We need the foot for an upright wall that catches mineral oil around a stone slab. The wall is a closed rectangle, 948 x 960 mm outside and 5 mm thick, and joins the top of this part oil-tight.

Below lies a flat rubber seal on a steel deck. The deck is flat only to 1,002 x 1,014 mm; beyond that its edge rounds off. M8 socket screws, with 13 mm heads, enter the deck 14 mm outside the wall's outer face: seven a side at 152.4 mm pitch, centred on each side.

Inside, round supports for the slab reach 445 mm from the centre across and 420 mm along. Oil stands at most 158 mm deep, at 20 to 50 °C. Yearly need: 20.

The seal needs an unbroken flat face, so the frame is laser-cut in one piece from 5 mm mild steel. Four welded strips would use less sheet, but would put a seam across the seal at every corner. At 20 a year the extra sheet is acceptable.

The outside is 1,002 x 1,014 mm, just to the end of the deck's flat. The opening is 924 x 936 mm, which leaves a 7 mm ledge inside the wall for a weld and clears the slab's supports by 17 mm across.

Twenty-eight 9 mm holes take the M8 screws. Their heads stay 7.5 mm off the wall, leaving room for the outer weld, and 8.5 mm of metal remains outside each hole.

CAD program (OpenSCAD, mm):

```openscad
// Moat flange.

$fn = 96;

MOAT_W = 948;
MOAT_L = 960;
MOAT_T = 5;
MOAT_R = 6;
FLANGE_OUT = 27;
FLANGE_R = 10;
MOAT_SCREW_OUT = 14;
MOAT_SCREW_PITCH = 152.4;
MOAT_SCREW_COUNT = 7;
FLANGE_IN = 12;
CLEAR_M8 = 9;

thickness = MOAT_T;
hole = CLEAR_M8;
eps = 0.01;

function row(pitch, count = 2) = [for (k = [0 : count - 1]) (k - (count - 1) / 2) * pitch];

// Points on all four sides, at a distance outside the moat's wall.
function round_moat(out, along) = concat(
    [for (y = row(MOAT_L + 2 * out), a = along) [a, y]],
    [for (x = row(MOAT_W + 2 * out), a = along) [x, a]]
);

MOAT_SCREWS = round_moat(MOAT_SCREW_OUT, row(MOAT_SCREW_PITCH, MOAT_SCREW_COUNT));

module moat_outline(out, radius) {
    offset(r = radius)
        square([MOAT_W + 2 * (out - radius), MOAT_L + 2 * (out - radius)], center = true);
}

difference() {
    linear_extrude(height = thickness)
        difference() {
            moat_outline(FLANGE_OUT, FLANGE_R);
            moat_outline(-FLANGE_IN, MOAT_R);
        }
    for (p = MOAT_SCREWS)
        translate([p[0], p[1], -eps])
            cylinder(h = thickness + 2 * eps, d = hole);
}
```
